This is the top cover of a robot base that drives under a standing cabin and lifts it. Datum: the deck plate's top, on the centreline over the drive axle; +y is rearward, sizes in mm.

- Deck plate: 347 wide, y -241.5 to 231, side flanges 22 high. M4 nuts at (±132, 10), (±124, 163), (±154, -180).
- Lift plate: 288 x 224, corners R22, centre y 20. It sinks to 29 above datum.
- Under it: nut flanges 36 across at (±90, -70) and (±90, 110), sinking to 25; a connector 50 wide at y 20, its cable looping forward.
- Fixed guides: 22 across at (±125, -33), 29 high.
- Front sensors: 11 mm probes at x ±63 and ±89, 16 high; an 11 mm lens at x 0, 35 high. Probe tips at y -244.6, the lens at -244.2.
- Cabin: leaves a gap 364 wide and 50 high.
- It carries no load. 2,000 a year.

A shell with a sunk well, screw seats and many openings suits injection moulding at 2,000 a year. I use PC-ABS with 2.5 mm walls and 1° of draft, 3° in the well. The cover is 355 mm wide and rises 46 above datum, inside the cabin's gap.

The well is 4 mm larger than the lift plate all round, and its floor lies 4 mm below the plate's lowest position. Four 40 mm holes clear the nuts, whose flanges come down level with that floor, and a 64 x 110 slot clears the connector and its loop.

The probe tips reach into the front wall, so the cover can't drop straight on. It comes down 3.5 mm too far forward and slides back over them. The guide holes are therefore 30 mm: 22, plus 3.5 each way and some play. Sensor holes of 12 mm leave 0.5 round each probe, and a side core forms them. Six sunk cups bring the screws down to the plate's nuts.

The part in CadQuery (millimetres):

```python
"""Deck cover. Here z counts from the floor: the brief's datum, the deck plate's top, lies at z = 321."""

import cadquery as cq

SIDES = (1, -1)  # right, left


def paired(*points):
    """Each point and its twin on the left."""
    return [(side * x, *rest) for x, *rest in points for side in SIDES]


def around(centres, offsets):
    return [(x + u, y + v) for x, y in centres for u, v in offsets]


BAR_D = 12.7
WALL = 2.5
LIGHT_WALL = 2
DRAFT = 1
CUP_D = 14
CUP_HOLE = 5.2
DECK_HALF, DECK_FRONT, DECK_REAR, DECK_R = 177.5, -245, 238, 44
DECK_Z = 318
DECK_TOP = 367
DECK_WELL_Z = 346
DECK_STEP = (0.6, 348.5)
DECK_LIP = (94, 9, 1.2)
SONAR_X, SONAR_PITCH, SONAR_D, SONAR_Z, EYE_D, EYE_Z = 76, 26, 12, 337, 12, 356
DECK_PLATE_TOP = 321
WELL_CUPS, DECK_CUPS = paired((132, 10)), paired((124, 163), (154, -180))  # two in the well's floor, four in the top
COVER_SLIDE = 3.5
STROKE = 38
LIFT_SCREWS = paired((90, -70), (90, 110))
LIFT_Y = 20
NUT_FLANGE_D = 36
LIFT_PLATE = (288, 224, 22)
PINS = paired((125, -33))
GUIDE_BUSH = (BAR_D, 15, 9, 22)


def rounded(width, length, radius):
    """A rectangle with round corners."""
    return cq.Sketch().rect(width, length).vertices().fillet(radius)


def inset_plan(inset):
    """The deck's outline, ready to extrude from its rim."""
    outline = rounded(2 * (DECK_HALF - inset), DECK_REAR - DECK_FRONT - 2 * inset, DECK_R - inset)
    return cq.Workplane("XY", origin=(0, (DECK_FRONT + DECK_REAR) / 2, DECK_Z)).placeSketch(outline)


def cups(plane, centres, height):
    """The outside of sunk screw seats that stand on plane."""
    return cq.Workplane(plane).pushPoints(centres).circle(CUP_D / 2).extrude(height, taper=-DRAFT)


def cup_hollows(plane, centres, height):
    r = CUP_D / 2 - LIGHT_WALL
    holes = cq.Workplane(plane).pushPoints(centres).circle(CUP_HOLE / 2).extrude(WALL)
    bores = cq.Workplane(plane).workplane(offset=WALL).pushPoints(centres).circle(r).extrude(height, taper=-DRAFT)
    return holes.union(bores)


def deck_body(inset=0):
    width, length, radius = LIFT_PLATE
    upper = (
        inset_plan(inset + DECK_STEP[0])
        .extrude(DECK_TOP - DECK_Z - inset, taper=DRAFT)
        .faces(">Z")
        .edges()
        .fillet(5 - inset)
    )
    lower = inset_plan(inset).extrude(DECK_STEP[1] - DECK_Z - inset, taper=DRAFT)
    lip = (
        cq.Workplane("XY", origin=(0, DECK_FRONT + inset, DECK_Z))
        .rect(DECK_LIP[0] - 2 * inset, 2 * DECK_LIP[2])
        .extrude(DECK_LIP[1] - inset, taper=DRAFT)
        .faces(">Z")
        .edges("|Y")
        .fillet(4 - inset)
    )
    well = (
        cq.Workplane("XY", origin=(0, LIFT_Y, DECK_WELL_Z - inset))
        .placeSketch(rounded(width + 8 + 2 * inset, length + 8 + 2 * inset, radius + 4 + inset))
        .extrude(STROKE, taper=-3)
    )
    return upper.union(lower).union(lip).cut(well)  # the lift plate sinks into it


def deck_openings():
    wall = cq.Workplane("XZ", origin=(0, DECK_FRONT + 6, 0))
    sonars = (
        wall.pushPoints(around(paired((SONAR_X, SONAR_Z)), paired((SONAR_PITCH / 2, 0))))
        .circle(SONAR_D / 2)
        .extrude(100)
    )
    eye = cq.Workplane("XZ", origin=(0, DECK_FRONT + 6, 0)).center(0, EYE_Z).circle(EYE_D / 2).extrude(100)
    return sonars.union(eye)


DECK_CUP_DEPTHS = ((WELL_CUPS, DECK_WELL_Z - DECK_PLATE_TOP), (DECK_CUPS, DECK_TOP - DECK_PLATE_TOP))

seat, well = cq.Plane.XY(origin=(0, 0, DECK_PLATE_TOP)), cq.Plane.XY(origin=(0, 0, DECK_WELL_Z))
cover = deck_body().cut(deck_body(WALL))
for centres, depth in DECK_CUP_DEPTHS:
    cover = cover.union(cups(seat, centres, depth - 1)).cut(cup_hollows(seat, centres, depth))

screw_holes = cq.Workplane(well).pushPoints(LIFT_SCREWS).circle((NUT_FLANGE_D + 4) / 2).extrude(4, both=True)
pin_holes = (
    cq.Workplane(well)
    .pushPoints(PINS)
    .circle((GUIDE_BUSH[3] + 2 * COVER_SLIDE + 1) / 2)
    .extrude(4, both=True)
)
# contact block and its slack loop
contact_hole = (
    cq.Workplane("XY", origin=(0, LIFT_Y - 35, DECK_WELL_Z - 4))
    .placeSketch(rounded(64, 110, 8))
    .extrude(8)
)

result = cover.cut(screw_holes).cut(pin_holes).cut(contact_hole).cut(deck_openings())
```
